A drone's removable plastic nose, 2 mm thick, needs a frame that joins its open rim to the cabin hoop while the passenger's legs pass through. In the rim's plane, from the middle of its lower edge, the nose's outer corners lie at (±168, 0), (±296, 31), (±313, 247) and (±313, 632); going forward its walls close in by 46° at the roof, 24° at the lower sides and about 4° at the upper sides and floor, and each of these is to be held at two points. Directly behind the plane the hoop has 30 mm wide posts centred at x = ±270, with M4 threads at y = 260 and 500, and a crossbar from y = 580 to 610; loads are air pressure and handling, in salt air, for twelve craft a year.

One folded sheet can do both jobs: a flat ring against the hoop, and tabs that follow the nose's walls. I cut it by laser from 1.2 mm 5052, which folds without cracking, and paint it. No tooling is needed for twelve a year.

Eight tabs, 36 mm wide, are bent forward, each to the slope of its wall, so the plastic lies flat on metal at every screw. Each tab has a 5.4 mm hole for an M4 clinch nut, because the nose is screwed on from outside and nobody can hold a nut inside.

The opening is 512 mm wide and 535 mm high, with radii of 30 mm in its lower corners and 3 mm in its upper ones. Its sides and top stop 1 mm back from the hoop's inner faces, so along them the hoop, not a sheet edge, borders the leg room. The hoop's corners are square: 30 mm radii at the top too would leave bare sheet up to 11 mm proud of them, where a leg can scrape, while 3 mm radii stay just behind them. No hoop covers the lower edge, so I have it dressed round, with its corners, before painting. Below it a web about 41 mm high joins the two sides.

Four 4.5 mm holes at x = ±270 take the screws into the posts.

The part in CadQuery (millimetres):

```python
"""Nose former."""

import math
import cadquery as cq

RAIL_X = 270
HOOP_W = 30
HOOP_TOP = 610
SHELL_T = 2
FORMER_T = 1.2
TAB_W = 36
TAB_H = 26
BROW, KEEL = (296, -950, 972), (168, -1151, 373)
SHOULDER, SNOUT, CHIN, JOWL = (308, -1035, 928), (102, -1530, 675), (102, -1556, 545), (296, -1140, 402)
FORMER_W = 46
CLEAR = {3: 3.4, 4: 4.5, 5: 5.5, 6: 6.6, 8: 9}
CLINCH_HOLE = 5.4


def sin(degrees):
    return math.sin(math.radians(degrees))


def tan(degrees):
    return math.tan(math.radians(degrees))


X = cq.Vector(1, 0, 0)
Z = cq.Vector(0, 0, 1)
SIDES = (1, -1)


def sided(side, point):
    """A point or direction of the +x side, on either side."""
    x, y, z = point
    return cq.Vector(side * x, y, z)


RIM_UP = cq.Vector(0, BROW[1] - KEEL[1], BROW[2] - KEEL[2])
NOSE_AT = cq.Plane(sided(0, KEEL), X, X.cross(RIM_UP))
IN_NOSE = (0, -1250, 650)


def facet(*corners):
    """The plane through three corners, facing away from a point inside; in the former's own coordinates."""
    a, b, c, inside = (NOSE_AT.toLocalCoords(cq.Vector(p)) for p in (*corners, IN_NOSE))
    normal = (b - a).cross(c - a)
    return cq.Plane(a, b - a, normal if normal.dot(a - inside) > 0 else normal * -1)


def setback(angle, t):
    """From the start of a bend to the corner of its outer faces."""
    return 2 * t * tan(abs(angle) / 2)


def tab_edge(plane, near):
    """In a former's own coordinates: the edge and angle of a tab that lies against the inside of a shell's facet."""
    normal = plane.zDir
    angle = 90 + math.degrees(math.asin(normal.z))
    out = cq.Vector(normal.x, normal.y, 0).normalized()
    reach = (normal.dot(plane.origin) - SHELL_T) / sin(angle) - setback(angle, FORMER_T)
    spot = cq.Vector(*near, 0)
    return cq.Location(cq.Plane(spot + out * (reach - out.dot(spot)), out.cross(Z), Z)), angle


NOSE_FACETS = {
    "hood": facet(SNOUT, BROW, sided(-1, BROW)),
    "chin": facet(CHIN, KEEL, sided(-1, KEEL)),
    **{("side", s): facet(*(sided(s, p) for p in (SHOULDER, SNOUT, JOWL))) for s in SIDES},
    **{("chine", s): facet(*(sided(s, p) for p in (CHIN, JOWL, KEEL))) for s in SIDES},
    **{("temple", s): cq.Plane(NOSE_AT.toLocalCoords(sided(s, SHOULDER)), normal=(s, 0, tan(4))) for s in SIDES},
}
NOSE_TABS = [tab_edge(NOSE_FACETS[name], (x, y)) for s in SIDES
             for name, x, y in (("hood", s * 170, 600), (("side", s), s * 300, 190), (("temple", s), s * 300, 540), ("chin", s * 90, 0))]
HOOP_X = RAIL_X + HOOP_W / 2
FORMER_SCREWS = [(s * RAIL_X, y) for s in SIDES for y in (260, 500)]


def make_tab(angle, t):
    """A bend with a plain flap, up from an edge along x; the inner radius is one thickness."""
    bend = (
        cq.Workplane("XZ")
        .rect(TAB_W, t, centered=(True, False))
        .revolve(angle, (0, 2 * t), (1, 2 * t))
    )
    flap = (
        cq.Workplane("XY")
        .box(TAB_W, TAB_H, t, centered=(True, False, False))
        .edges("|Z and >Y").fillet(4)
        .faces(">Z").workplane(origin=(0, TAB_H - 12, 0))
        .hole(CLINCH_HOLE)
        .rotate((0, 0, 2 * t), (1, 0, 2 * t), angle)
    )
    return bend.union(flap)


def former(facets, tabs, corner):
    """A flat that fills a shell's rim, with tabs that the shell is screwed to."""
    body = cq.Workplane("XY").box(3000, 3000, FORMER_T, centered=(True, True, False))
    outside = cq.Workplane("XY").box(6000, 3000, FORMER_T, centered=(True, False, False)).val()
    for plane in facets:
        edge, _ = tab_edge(plane, (0, 0))
        body = body.cut(cq.Workplane(obj=outside.moved(edge)))
    body = body.edges("|Z").fillet(corner)
    for edge, angle in tabs:
        body = body.union(cq.Workplane(obj=make_tab(angle, FORMER_T).val().moved(edge)))
    return body


def make_nose_former():
    opening = (
        cq.Workplane("XY", origin=(0, FORMER_W, 0))
        .rect(2 * (HOOP_X - HOOP_W + 1), HOOP_TOP - HOOP_W - FORMER_W + 1,
              centered=(True, False))  # its sides and top lie 1 back from the hoop's inner faces
        .extrude(FORMER_T)
        .edges("|Z and <Y").fillet(30)  # no hoop covers the lower edge: it is dressed round, with its corners
        .edges("|Z and >Y").fillet(3)  # these stay behind the hoop's square corners
    )
    screws = cq.Workplane("XY").pushPoints(FORMER_SCREWS).circle(CLEAR[4] / 2).extrude(FORMER_T)
    return former(NOSE_FACETS.values(), NOSE_TABS, 24).cut(opening).cut(screws)


result = make_nose_former()
```
